A therapist limits an elbow hinge by moving a steel pin from notch to notch. This part holds the pin and gives the finger something to pull.

All radii are from the elbow axis, and heights from the hinge plate's outer face.

- Pin: 3 x 12 mm, head 4.5 x 1 mm, at radius 24. Its tip must lie 7.9 mm below the plate's face.
- Travel: 3 mm outward, against a spring.
- Guide: a channel 8.4 mm wide with its floor at height 1.2, open at both ends. A hub fills radius 12.
- Spring: 3 mm diameter, 5.6 mm long, axis at height 2.9. It pushes inward from a post 3 mm wide at radius 19 to 20.7, which reaches height 4.4.
- Rim to cross: radius 30 to 33, height 2.5.
- Casing overhead: height 6, out to radius 32 round the elbow. Its sides run straight up the arm, so over a pin that is stopping the elbow it reaches radius 35.9.
- The hinge's load goes from pin to plates, not through this part.

Ten are needed a year.

Only finger and spring forces reach this part, but it needs a pocket from below and a stepped underside. Powder-printed PA12 gives both at ten a year.

It is 8 mm wide, with 0.2 mm of play on each side in the channel, and 4.2 mm thick. Its top at 5.6 mm stays 0.4 mm under the casing, so the casing keeps it in place. From radius 26.7 outward the underside rises to 2.7 mm and clears the rim. The end reaches radius 38, which leaves 6 mm outside the casing's round end to grip, with a dimple for the fingernail. While the elbow rests against this pin, the casing's straight side leaves only 2.1 mm, so the elbow is turned away from the stop before the tab is pulled.

The pin's hole is reamed to 2.95 mm for a press fit. A counterbore seats the head at 4.1 mm, which sets the tip at the required depth and sinks the head below the top.

The pocket holds spring and post. Its inner wall takes the spring's push, so the tab returns to its notch when released.

CAD program (CadQuery, mm):

```python
"""Stop tab. Carries the stop pin, and stands out from under the casing, which keeps it in its channel. x runs from the elbow axis, z from the hinge plate's outer face."""

import cadquery as cq

DOWEL_IN_NYLON = 2.95
HINGE_COVER_T = 2.5
INDEX_R = 24
STOP_HEAD_D = 4.5
STOP_HEAD_SEAT = 4.1
STOP_TAB_W, STOP_TAB_FROM, STOP_TAB_HEEL, STOP_TAB_END, STOP_TAB_TOP = 8, 12.3, 26.7, 38, 5.6
CARRIER_FLOOR = 1.2
CARRIER_POST = 1.7
CARRIER_PLAY = 0.2
STOP_SPRING_D = 3
STOP_SPRING_FITTED = 5.6
STOP_SPRING_SEAT = 13.4

under, grip = CARRIER_FLOOR + CARRIER_PLAY, STOP_TAB_END - STOP_TAB_W / 2
tab = (
    cq.Workplane("XY", origin=(0, 0, under))
    .moveTo(STOP_TAB_FROM, -STOP_TAB_W / 2)
    .lineTo(grip, -STOP_TAB_W / 2)
    .threePointArc((STOP_TAB_END, 0), (grip, STOP_TAB_W / 2))
    .lineTo(STOP_TAB_FROM, STOP_TAB_W / 2)
    .close()
    .extrude(STOP_TAB_TOP - under)
    .faces(">Z")
    .edges("not <X")
    .fillet(0.6)
)

# the grip passes over the rim
rim = (
    cq.Workplane("XY")
    .circle(STOP_TAB_END + 1)
    .circle(STOP_TAB_HEEL)
    .extrude(HINGE_COVER_T + CARRIER_PLAY)
)
tab = tab.cut(rim)

# pocket for the spring and the post that it pushes from
pocket = cq.Workplane("XY", origin=(STOP_SPRING_SEAT, 0, under)).box(
    STOP_SPRING_FITTED + CARRIER_POST + CARRIER_PLAY,
    STOP_SPRING_D + 2 * CARRIER_PLAY,
    STOP_SPRING_D + CARRIER_PLAY,
    centered=(False, True, False),
)
tab = tab.cut(pocket)

tab = (
    tab.faces(">Z")
    .workplane(origin=(INDEX_R, 0, STOP_TAB_TOP))
    .cboreHole(DOWEL_IN_NYLON, STOP_HEAD_D + 0.2, STOP_TAB_TOP - STOP_HEAD_SEAT)
)

# a dimple for the fingernail
dimple = cq.Solid.makeCone(1.8, 2.3, 1.5, pnt=cq.Vector(grip + 0.5, 0, STOP_TAB_TOP - 1.5))
tab = tab.cut(cq.Workplane(obj=dimple))

result = tab
```
